A fork arm ends in an upright heel that a heavy panel stands on while it is turned. The heel wears and must be replaceable without cutting the arm. This part is the heel's base.

- It lies on the arm, a 50 mm wide steel tube with a 5 mm wall that is open to tools only from above.
- In front, the back of the heel plate (12 mm thick, 50 mm wide) is welded to it.
- On top, a 6 mm gusset is welded along the centreline, reaching 80 mm back from the heel.
- The panel pushes the heel backward with up to 520 N, as high as 335 mm above the arm.
- 400 a year.

The panel tips the heel backward with 520 × 0.335 = 174 N m, so the base should be long: the front screws hold it down while it turns about its rear edge. At 85 mm it also gives the 80 mm gusset a full seat.

Four M5 screws go into threads in the arm's top wall, as no nut can be held inside. They sit 45 mm apart lengthwise. The front pair, 65 mm from the rear edge, then pulls about 1.2 kN a screw, well below what an M5 holds.

Across, 24 mm leaves almost 5 mm between each 8.5 mm head and the gusset, room for a small weld, and keeps 13 mm to the plate's edge.

The plate is 6 mm S235, matched to the gusset so both take the same weld. Its outline is laser-cut, and the 5.5 mm holes are drilled.

The part in CadQuery (millimetres):

```python
"""Heel foot."""

import cadquery as cq

CLEAR = {5: 5.5, 6: 6.6, 8: 9, 10: 11, 12: 13.5, 20: 22}  # clearance holes by thread
HEEL_FOOT = (85, 50, 6)
HEEL_GRID = (45, 24)


def plate(size, *holes):
    """Plate on z = 0; holes are (diameter, pitch of the 2 x 2 grid)."""
    part = cq.Workplane("XY").rect(*size[:2]).extrude(size[2])
    for d, pitch in holes:
        part = (
            part.faces(">Z")
            .workplane(origin=(0, 0, 0))
            .rarray(*pitch, 2, 2)
            .hole(d)
        )
    return part


result = plate(HEEL_FOOT, (CLEAR[5], HEEL_GRID))
```
